Each motor of a toy quadcopter stands in a plastic pod at the end of a hollow arm. Your part holds the motor's top and covers the leads in the arm. Datum: motor axis, x pointing away from the arm, z from the floor.
- Pod: 11.2 mm across, top z 25.6.
- Motor: 8.5 across, front face z 28.2, with a 3 mm nose 0.5 high.
- Propeller hub: 3.4 across, spinning from z 29.2 up. Blades sweep above z 33.
- Arm: 4.4 wide, open at its top, z 25.6, reaching the ring wall at x -35. At x -30 each flank has a barb 4 long and 0.8 proud, underside z 21.5.
- Screw lug on the pod: x 8.2, 3.8 across, top z 25.6, for a 1.4 x 4 screw with a 2.7 head.

The rotor pulls up with 0.4 N and twists with 2 mN m. Weight matters. We build 400,000 of these a year.

Two jobs lie in one line, so one PP moulding does both: a round cap, and a lid that runs from it to x -34.6.

The cap's four ribs stand 8.4 mm apart and grip the 8.5 mm can. Its 1.1 mm roof rests on the can's front face, so the motor can't climb out. A 5.2 mm hole clears the turning hub by 0.9 mm all round.

The lid is about 0.7 mm thick and rises gently toward the ring, well under the blades. Near its end two catches reach down to z 19.8, and their windows snap over the arm's barbs. One screw in the outboard lug holds the other end, so a single screw per motor is enough.

At 400,000 a year I want a mould without slides. The catches' inner faces therefore lean by 3.5 degrees, and the upper half of the mould reaches down round them to form the windows.

The part in build123d (millimetres):

```python
"""Motor cap."""

import functools
import math
from build123d import *

LINER = 0.7  # of the lid's top and sides
DRAFT = 1
SHUT_OFF = 3.5  # the lean of edges along which the mould's halves shut on each other
POD_TOP = 25.6
POD_GRIP_D = 8.4
POD_RIB_W = 1.6
ARM_W = 4.4
BARB_X, BARB_L, BARB_Z, BARB_OUT = -30, 4, 21.5, 0.8
LUG_X = 8.2
CAP_D, CAP_TOP, CAP_HOLE, CAP_BORE = 11.7, 29.3, 5.2, 10
CAP_LUG_D, CAP_LUG_TOP, CAP_LUG_FLOOR = 4.6, 28.2, 1.1
LID_END, LID_TOP, LID_KNEE, LID_RISE = -34.6, 28.2, -16, 1.3
CATCH_L, CATCH_T, CATCH_Z, CATCH_TOP = 7.2, 0.85, 19.8, 28
MOTOR_Z = 28.2  # its front face
SCREW = (1.4, 4, 2.7, 1.15)  # thread, length, head across and high


def prism(face, z, height, taper=0.0):
    """A plan at z, extruded by height; with taper (degrees of draft) it narrows as it goes."""
    way = (0, 0, math.copysign(1, height))
    with BuildPart() as part:
        extrude(Pos(Z=z) * face, abs(height), dir=way)
        if taper:
            draft([f for f in part.faces() if abs(f.normal_at().Z) < 0.5], Plane((0, 0, z), z_dir=way), taper)
    return part.part


def block(x, y, z, size, height, taper=0.0, r=0.0):
    with BuildSketch() as plan:
        with Locations((x, y)):
            RectangleRounded(*size, r) if r else Rectangle(*size)
    return prism(plan.face(), z, height, taper)


def post(x, y, z0, z1, d, taper=0.0):
    """A round post, d across at z0; with taper it narrows toward z1."""
    far = d / 2 - abs(z1 - z0) * math.tan(math.radians(taper))
    base = Plane((x, y, z0), x_dir=(1, 0, 0), z_dir=(0, 0, z1 - z0))
    return Solid.make_cone(d / 2, far, abs(z1 - z0), base) if taper else Solid.make_cylinder(d / 2, abs(z1 - z0), base)


def outline(points, r=0.0):
    with BuildSketch() as sketch:
        with BuildLine():
            Polyline(*points, close=True)
        make_face()
        if r:
            fillet(sketch.vertices(), r)
    face = sketch.sketch.face()
    return face if face.normal_at().Z > 0 else -face


def lid_envelope():
    """The arm lid's sides, and the room between the catches, which spreads down to their foot."""
    size = (-LID_END, ARM_W + 0.1)
    return block(LID_END / 2, 0, POD_TOP, size, 6, DRAFT) + block(LID_END / 2, 0, POD_TOP, size, CATCH_Z - POD_TOP, -SHUT_OFF)


def lid_profile(drop=0.0):
    with BuildPart() as part:
        with BuildSketch(Plane.XZ):
            add(outline([(0, POD_TOP - drop), (0, LID_TOP - drop), (LID_KNEE, LID_TOP - drop), (LID_END - 1, LID_TOP + LID_RISE - drop), (LID_END - 1, POD_TOP - drop)]))
        extrude(amount=ARM_W, both=True)
    return part.part


def cap_hollow():
    """The motor's socket, between four ribs, and the lid's groove."""
    with BuildPart() as hollow:
        add(post(0, 0, POD_TOP, MOTOR_Z, CAP_BORE))
        with PolarLocations(0, 4, 45):
            add(block(CAP_BORE / 2, 0, POD_TOP, (CAP_BORE - POD_GRIP_D + 1, POD_RIB_W), MOTOR_Z - POD_TOP), mode=Mode.SUBTRACT)
        add(post(0, 0, POD_TOP, MOTOR_Z, POD_GRIP_D))
        add(post(0, 0, POD_TOP, POD_TOP + 0.3, POD_GRIP_D + 0.5, 40))
        add(block(LID_END / 2, 0, POD_TOP, (1.6 - LID_END, ARM_W - 2 * LINER + 0.1), 5, SHUT_OFF) & lid_profile(LINER))
    return hollow.part


@functools.cache
def make_motor_cap():
    with BuildPart() as catches:
        add(block(BARB_X, 0, CATCH_Z, (CATCH_L, ARM_W + 2 * (BARB_OUT / 2 + CATCH_T)), CATCH_TOP - CATCH_Z, 2 * DRAFT))
        add(block(BARB_X, 0, BARB_Z - 0.25, (BARB_L + 0.5, 3 * ARM_W), 10, -DRAFT), mode=Mode.SUBTRACT)
        add(lid_envelope(), mode=Mode.SUBTRACT)
    with BuildPart() as cap:
        add(post(0, 0, POD_TOP, CAP_TOP, CAP_D, DRAFT))
        fillet(cap.faces().sort_by(Axis.Z)[-1].edges(), 0.5)
        add(lid_envelope() & lid_profile())
        add(catches.part)
        add(post(LUG_X, 0, POD_TOP, CAP_LUG_TOP, CAP_LUG_D))
        add(block(LUG_X - CAP_LUG_D / 2, 0, POD_TOP, (2, 2.4), CAP_LUG_TOP - POD_TOP - 0.4))
        add(cap_hollow(), mode=Mode.SUBTRACT)
        with Locations((0, 0, CAP_TOP)):
            Hole(CAP_HOLE / 2)
        with Locations((LUG_X, 0, CAP_LUG_TOP)):
            CounterBoreHole(SCREW[0] / 2 + 0.1, SCREW[2] / 2 + 0.15, CAP_LUG_TOP - POD_TOP - CAP_LUG_FLOOR)
    return cap.part


result = make_motor_cap()
```
